- Needed: 1,000 a year, one in the rear frame of a wheeled lift.
- It ties the frame's two upright side plates together and keeps them parallel.
- The plates are 5 mm thick, with their inner faces 500.5 mm apart. Where it joins them they are 160 mm high.
- Its centre line lies 63 mm below their top edges. Each plate has a 12 mm hole on that line.
- The castors swivel 225 mm behind it. On an uneven floor one castor can carry the whole rear load of about 1.3 kN while the other hangs, which twists the frame.
- Dry, dusty, unheated buildings.

Twist is the load to design for, and a closed section resists it far better than an open channel of the same wall. I take 25 × 50 × 3 mm rectangular tube in S355, with its 50 mm side upright.

If the whole rear load on one castor twisted this tube alone, the shear would be 1,300 × 225 / (2 × 22 × 47 × 3) = 47 MPa. That is an upper bound, as the plates and the castors' own cross member share the load.

The tube is sawn square to 500.5 mm and welded between the plates. They overlap it by more than 35 mm above and below, so there is room for a weld all round. Its bore is 19 mm wide, so the 12 mm holes in the plates open into it and vent it during welding and coating. It needs no holes of its own. Powder coating follows welding.

The model, in FreeCAD:

```python
"""Tie tube."""

import FreeCAD as App
import Part
from FreeCAD import Vector

PLATE = 5
FIT = 0.25  # play a side between the side plates and the mast's foot, which they are bolted to; the tube itself has none
WALL, BEAM_W, BEAM_H = 3, 25, 50  # the rectangular tube of the fixed cross members
MAST_Y = 245
SIDE_Y = MAST_Y + PLATE + FIT  # inside the side plates
w = BEAM_W
h = BEAM_H
length = 2 * SIDE_Y
wall = WALL


def rounded_bar(width, height, radius):
    """A bar along Y, centred on the origin, with its long edges rounded."""
    bar = Part.makeBox(width, length, height, Vector(-width / 2, -length / 2, -height / 2))
    long_edges = [e for e in bar.Edges if e.BoundBox.YLength > length / 2]
    return bar.makeFillet(radius, long_edges)


bore = rounded_bar(w - 2 * wall, h - 2 * wall, 0.5 * wall)
tube = rounded_bar(w, h, 1.5 * wall).cut(bore)

result = tube
Part.show(result)
```
